A press tool cuts stainless sheets from a strip, and each sheet's front end must be led out over the end of the tool. Two supports side by side do this; 8 are needed a year.

- Datum: the steel floor they are fixed to, and the rear face of the moving blade.
- The strip lies 25 mm above the floor at the cut and up to 31 mm while fed. Its front end can droop.
- The blade's underside comes down to 19 mm above the floor.
- The floor runs 125 mm on from the blade's rear face; a roof is 37 mm above it.
- A sheet weighs 4 kg and is 0.5 mm thick. Its visible surface must not be scratched.
- Oil is present; feed is 190 mm a stroke, 30 strokes a minute.

The load is only about 20 N on each support, but stainless sheet slides over it all day. Acetal slides well with oil and is softer than the sheet. At eight a year I saw it from 30 mm square bar and drill it; a mould would never pay.

The piece is 90 mm long and starts right behind the blade. A 30 degree ramp rises from the floor itself, so even a front end that hangs the full 25 mm is picked up. The top is 30 mm high, 1 mm under the strip's feeding height, and leaves 7 mm below the roof.

Two M6 screws hold it through the flat rear part. Their 13 mm counterbores are 17 mm deep, so heads and washers stay well below the sliding face. The washers spread the clamping force over the soft material, of which 13 mm remains under them.

The model, in build123d:

```python
"""Exit skid. Origin under its rear end."""

from collections import namedtuple
from math import radians, tan
from build123d import *

Metric = namedtuple("Metric", "pitch clear cbore head key")
M = {4: Metric(0.7, 4.5, 8, 7, 3), 6: Metric(1, 6.6, 11, 10, 5), 8: Metric(1.25, 9, 15, 13, 6),
     10: Metric(1.5, 11, 18, 16, 8), 12: Metric(1.75, 13.5, 20, 18, 10), 16: Metric(2, 17.5, 26, 24, 14),
     20: Metric(2.5, 22, 33, 30, 17), 24: Metric(3, 26, 40, 36, 19), 36: Metric(4, 39, 58, 54, 27)}
SKID_L = 90
SKID_W = 30
SKID_H = 30
SKID_ANGLE = 30
SKID_SCREW_X = (-10, -28)
SOFT_GRIP = 13
SOFT_CBORE = 13
Holes = namedtuple("Holes", "places d depth cbore tap fit below", defaults=(None, None, False, False, False))
SKID_HOLES = [Holes([(x, 0) for x in SKID_SCREW_X], M[6].clear, cbore=(SOFT_CBORE, SKID_H - SOFT_GRIP))]
FLIPPED = (180, 0, 0)


def tapped(size, depth, pitch=None):
    """Threads at the current places; a blind one is drilled three pitches deeper."""
    pitch = pitch or M[size].pitch
    Hole(size / 2, depth)
    if depth:
        Hole((size - pitch) / 2, depth + 3 * pitch)


def drill(table, top):
    """Cuts a hole table into a plate that lies between z = 0 and top."""
    for row in table:
        with Locations(*[Location((x, y, 0), FLIPPED) if row.below else (x, y, top) for x, y in row.places]):
            if row.cbore:
                CounterBoreHole(row.d / 2, row.cbore[0] / 2, row.cbore[1], row.depth or top)
            if row.tap:
                tapped(row.d, row.depth)
            elif not row.cbore:
                Hole(row.d / 2, row.depth or top)


with BuildPart() as piece:
    with BuildSketch(Plane.XZ):
        Polygon((-SKID_L, 0), (0, 0), (0, SKID_H), (SKID_H / tan(radians(SKID_ANGLE)) - SKID_L, SKID_H), align=None)
    extrude(amount=SKID_W / 2, both=True)
    drill(SKID_HOLES, SKID_H)

result = piece.part
```
